We need the part that stands a robot arm on its table. Heights are from the table. Below are four M8 bolts on a 170 mm circle at 45°, 135° and so on, and two 8 mm dowels on the same circle at 90° and 270°.

Above, the first joint's flange meets it at 37.4 mm. That flange has a spigot of Ø87.96, 4.5 mm long, and a V-clamp grips both parts: tip Ø122, flanks at 12°, 2 mm of height at the tip on your side. The clamp is Ø145 outside and Ø118 inside, and reaches down to 32.7 mm. A ring of Ø150 rests at 32.5 mm. A locating pin's head, Ø6 × 6.5, hangs down at radius 52.5, 0°.

The supply cable comes in from the side at 0° through an M20 × 1.5 connector with 13 mm of thread and a Ø25 collar, and its wires turn up into the joint. The arm's tipping moment is 262 Nm at rest and 686 Nm in a hard stop. Workshop dust and splashes; 3,000 a year.

Nearly everything here is round, so I turn it from 6061-T6 bar and only spot-face and drill on the mill. The wires need room to turn, so I bore a chamber of Ø132 × 22.5 mm behind the Ø88 mouth. A casting would need a core for that hollow. A 6 mm roof is left under the clamp's flange.

The rim is Ø190, which takes the bolt heads in Ø16 spot faces, 11 mm above the table. In a hard stop a bolt on the line of tipping sees at most 686 / 0.17 = 4.0 kN, which an M8 holds easily. The side slopes outward to the rim, and that leaves 14 mm of wall behind a flat for the connector's thread. The faces bear only on a 4 mm land at their edge, so the clamp's force acts as far out as it can. The pin's hole is blind. Vibratory deburring and anodising finish it; the joint face and the connector's thread stay bare to carry the earth.

The part in OpenSCAD (millimetres):

```openscad
// Foot. z = 0 is the lower face of the first joint's housing, 42.3 above the table; the foot stands on z = -42.3.

$fn = 96;
TURNED_FN = 360;
eps = 0.5;

SHOULDER_HEIGHT = 127.3;
LEAD_IN = 0.5;
VEE_TIP = 2;
VEE_H = 2.3;
VEE_ANGLE = 12;
VEE_WALL = 6;
VEE_LAND = 4;  // the faces bear only on a land at their rim
VEE_RELIEF = 0.3;

// The large joint module
R = 75.5;  // barrel
BRANCH_Z = 85;
SEAM = 9.8;  // from a shoulder to the next housing
SPIGOT_D = 88;
VEE_R = 61;  // tip radius of the clamped seam
DOWEL_D = 6;
DOWEL_L = 6.5;
DOWEL_R = 52.5;  // from the axis
NECK_R = VEE_R - VEE_H;
LIP_TOP = -SEAM / 2;  // here the two sides of a seam bear on each other

FOOT_D = 190;
FOOT_RIM = 13;
FOOT_FLOOR = 4;
FOOT_CIRCLE = 170;
FOOT_SPOT_D = 16;
FOOT_SEAT = 11;
FOOT_Z = BRANCH_Z - SHOULDER_HEIGHT;
FOOT_ROOM_D = 132;
INLET_D = 20;
INLET_Z = FOOT_Z + 15;
INLET_X = 80;
INLET_SPOT_D = 26;

FOOT_BOLTS = [45, 135, 225, 315];
FOOT_BOLT_D = 8.5;
FOOT_DOWELS = [90, 270];
FOOT_DOWEL_D = 8;
FOOT_ROOM_Z = [FOOT_Z + FOOT_FLOOR, -SEAM - VEE_WALL];

// The arc that rounds the outer corner b of a clockwise outline, between its neighbours a and c.
function fillet(a, b, c, r, n = 16) =
    let (
        first = atan2(b.y - a.y, b.x - a.x) + 90,
        last = atan2(c.y - b.y, c.x - b.x) + 90,
        middle = (first + last) / 2,
        centre = b - r / cos((first - last) / 2) * [cos(middle), sin(middle)]
    )
    [for (i = [0:n]) let (t = first + (last - first) * i / n) centre + r * [cos(t), sin(t)]];

// From the bore over the lip's end down to the shoulder.
function lip_profile() =
    let (
        bore = SPIGOT_D / 2,
        land = VEE_R - VEE_LAND,
        relief = LIP_TOP - VEE_RELIEF
    )
    [
        [bore, relief - LEAD_IN], [bore + LEAD_IN, relief],
        [land - VEE_RELIEF, relief], [land, LIP_TOP],
        [VEE_R - 0.3, LIP_TOP], [VEE_R, LIP_TOP - 0.3],
        [VEE_R, LIP_TOP - VEE_TIP],
        [NECK_R, LIP_TOP - VEE_TIP - VEE_H * tan(VEE_ANGLE)],
        [NECK_R, -SEAM]
    ];

module foot_profile() {
    skirt = [R - 0.3, -SEAM - 1.5];
    shoulder = [80, -SEAM - 3];
    rim = [92, FOOT_Z + FOOT_RIM];
    polygon(concat(
        [
            [0, FOOT_ROOM_Z[0]],
            [FOOT_ROOM_D / 2, FOOT_ROOM_Z[0]],
            [FOOT_ROOM_D / 2, FOOT_ROOM_Z[1]],
            [SPIGOT_D / 2, FOOT_ROOM_Z[1]]
        ],
        lip_profile(),
        [[R - 0.6, -SEAM], [R - 0.3, -SEAM - 0.3], skirt],
        fillet(skirt, shoulder, rim, 3),
        [
            rim,
            [FOOT_D / 2 - 1, FOOT_Z + FOOT_RIM], [FOOT_D / 2, FOOT_Z + FOOT_RIM - 1],
            [FOOT_D / 2, FOOT_Z + 0.5], [FOOT_D / 2 - 0.5, FOOT_Z],
            [0, FOOT_Z]
        ]
    ));
}

// A drilled hole from z = 0 up, with the drill's point at its end.
module bore(d, depth) {
    rotate_extrude()
        polygon([[0, -eps], [d / 2, -eps], [d / 2, depth], [0, depth + 0.3 * d]]);
}

module bolt_hole() {
    cylinder(d = FOOT_SPOT_D, h = 30);
    translate([0, 0, -FOOT_SEAT - eps])
        cylinder(d = FOOT_BOLT_D, h = FOOT_SEAT + 2 * eps);
}

module inlet_hole() {
    rotate([0, 90, 0]) {
        cylinder(d = INLET_SPOT_D, h = 20);
        translate([0, 0, -18])
            cylinder(d = INLET_D, h = 18 + eps);
    }
}

module foot() {
    difference() {
        rotate_extrude($fn = TURNED_FN) foot_profile();

        for (a = FOOT_BOLTS)
            rotate([0, 0, a])
                translate([FOOT_CIRCLE / 2, 0, FOOT_Z + FOOT_SEAT]) bolt_hole();

        for (a = FOOT_DOWELS)
            rotate([0, 0, a])
                translate([FOOT_CIRCLE / 2, 0, FOOT_Z]) bore(FOOT_DOWEL_D, 9);

        translate([INLET_X, 0, INLET_Z]) inlet_hole();

        translate([DOWEL_R, 0, LIP_TOP])
            mirror([0, 0, 1]) bore(DOWEL_D, DOWEL_L + 0.5);
    }
}

foot();
```
